In a camera gimbal, a flat ribbon cable leaves its coil through a slot in a round hub. Something must fill the rest of the slot and hold the ribbon's outer end still while the coil inside winds and unwinds.

Datum: the hub's axis, with x outward through the middle of the slot.
1. Hub: 15 mm bore, about 17.2 mm outside.
2. Slot: 5.6 mm long, open at the hub's end, 2.2 mm wide there and 2.0 mm at its root.
3. The ribbon, 0.2 mm thick and 4.5 mm wide, runs outward along the slot's +y side with 0.1 mm tape on it outside the hub. Together they need 0.4 mm, of which 0.1 mm is play. The tape lies on the ribbon's -y side and is glued to whatever fills the slot. Inside the bore the ribbon turns toward -y into its coil.
4. Nothing may enter the hub's bore, nor stand more than 4 mm out of the hub.
5. Load: the ribbon's own spring only. Dry outdoor use.
6. 20,000 a year.

There is almost no load, so the shape follows the gap. A tongue from x = 7.5 to 9.25 mm fills the slot from y = -0.95 to 0.6, which leaves the last 0.4 mm for ribbon and tape. At the slot's root it has 0.05 mm of play, enough to slide in and be glued.

Outside the hub the tongue grows into a wing, 2.5 mm deep along x and 2.5 mm wide. One side of the wing overlaps the hub's outer face and stops the clip from sliding into the bore. On the other side, tongue and wing share one flat face 2.15 mm long, so the ribbon is backed past the slot's sharp edge before it starts to bend. The gap does not pinch the ribbon: the tape, glued to the outer 1.5 mm of this face, holds it.

The tongue's inner edge, at x = 7.5, y = 0.6, has a radius of 1 mm. The ribbon turns over it into the coil and flexes there as the coil winds, and a square edge would chafe and crease the ribbon. The radius takes 1 mm off the flat face, at the end where no tape is glued.

I mould it in ABS, which takes glue well. The section is constant along its 5.6 mm but for 0.5° of draft, so the whole clip lies in one mould half, gated at the wing's tip where a mark does no harm.

CAD program (build123d, mm):

```python
"""Ribbon clip. It plugs the hub's slot and holds the ribbon's outer end; x is the hub's radius. The hub's open end is at z = -18.5 and faces -z."""

from build123d import *

HUB_D = 17.5
HUB_BORE = 15
HUB_END = -18.5
HUB_SLOT = 2
HUB_SLOT_LEN = 5.6


def patch(x0, x1, y0, y1, radius=0):
    """A rectangle between its sides, with round corners."""
    with BuildSketch() as sketch:
        with Locations(((x0 + x1) / 2, (y0 + y1) / 2)):
            Rectangle(abs(x1 - x0), abs(y1 - y0))
        if radius:
            fillet(sketch.vertices(), radius)
    return sketch.sketch


def drafted(sketch, start, end, angle, radius=0):
    """The sketch, full size at height start, narrowing on its way to height end, where its edges may be round."""
    root = Plane((0, 0, start), z_dir=(0, 0, end - start))
    with BuildPart() as part:
        for face in sketch.faces():
            with BuildPart() as prism:
                extrude(Pos(0, 0, start) * face, amount=abs(end - start), dir=root.z_dir)
                draft(prism.faces().filter_by(lambda side: abs(side.normal_at().Z) < 0.5), root, angle)
                if radius:
                    fillet(prism.faces().sort_by(Axis(root.origin, root.z_dir))[-1].edges(), radius)
    return part.part


gap = 0.4 - HUB_SLOT / 2
with BuildSketch() as section:
    add([patch(HUB_BORE / 2, HUB_D / 2 + 0.5, -HUB_SLOT / 2 + 0.05, -gap), patch(HUB_D / 2 - 0.1, HUB_D / 2 + 2.4, -1.9, -gap, 0.5)])
    fillet(section.vertices().sort_by_distance((HUB_BORE / 2, -gap))[0], 1)  # the ribbon turns over this edge into its coil
with BuildPart() as clip:
    add(drafted(section.sketch, HUB_END + HUB_SLOT_LEN, HUB_END, 0.5))

result = clip.part
```
